A mopping robot presses water out of a removable tank by blowing air into it at up to 5 kPa. This part joins the pump's hose to the tank, and must seal anew each time the tank is slid in. Heights are in mm from the underside of the robot's floor: the floor has a 7 mm hole between 2.2 and 3.8, with a recess 13 mm wide below it, and the tank's flat top lies at -0.3, with a port 7.7 mm across on the same axis. The hose, 3.6 mm outside, comes from above. The tank arrives sideways over its last 18 mm. Wet and dusty; 300,000 robots a year, one in each.

The joint has to forgive a tank that never sits in quite the same place, so the part is soft: silicone, pressed in a mould, from which its undercut groove strips out.

A groove buttons it into the floor's 1.6 mm web. The neck is 7.4 mm across in the 7 mm hole, so it seals there without glue or a clip.

Below, a thin lip flares out to 11.8 mm and ends at -1.1 mm. The tank's top at -0.3 mm bends it up by 0.8 mm all round the port, well outside the port's 7.7 mm edge. Being thin and flared, it folds as the tank slides across, and the 13 mm recess gives it room.

Above, the hose is pushed into a 3.2 mm socket, which grips its 3.6 mm outside. The socket ends on a step, where the bore narrows to 2 mm, so the hose can't slip through to the lip.

CAD program (CadQuery, mm):

```python
"""Air nozzle."""

import cadquery as cq

NOZZLE_SEAT = (2.2, 3.8)
NOZZLE_H = 9.5
NOZZLE_LIP = -0.9


def turned(profile):
    """The profile (r, z) revolved about an upright axis."""
    return cq.Workplane("XZ").polyline(profile).close().revolve(360, (0, 0, 0), (0, 1, 0))


def make_air_nozzle():
    """Buttoned into the chassis floor, with a socket for the pump's hose; the tank bends its flared lip up by 0.8 round the air port"""
    seat, roof = NOZZLE_SEAT
    return turned([
        (1, 4.6), (1.6, 4.6), (1.6, NOZZLE_H), (2.9, NOZZLE_H), (3, 6),
        (4.2, roof + 0.5), (4.2, roof), (3.7, roof), (3.7, seat), (4.4, seat), (4.4, 0.6),
        (5.9, NOZZLE_LIP), (5.9, NOZZLE_LIP - 0.2), (5.3, NOZZLE_LIP - 0.2), (3.2, 1), (1, 1.4),
    ])


result = make_air_nozzle()
```
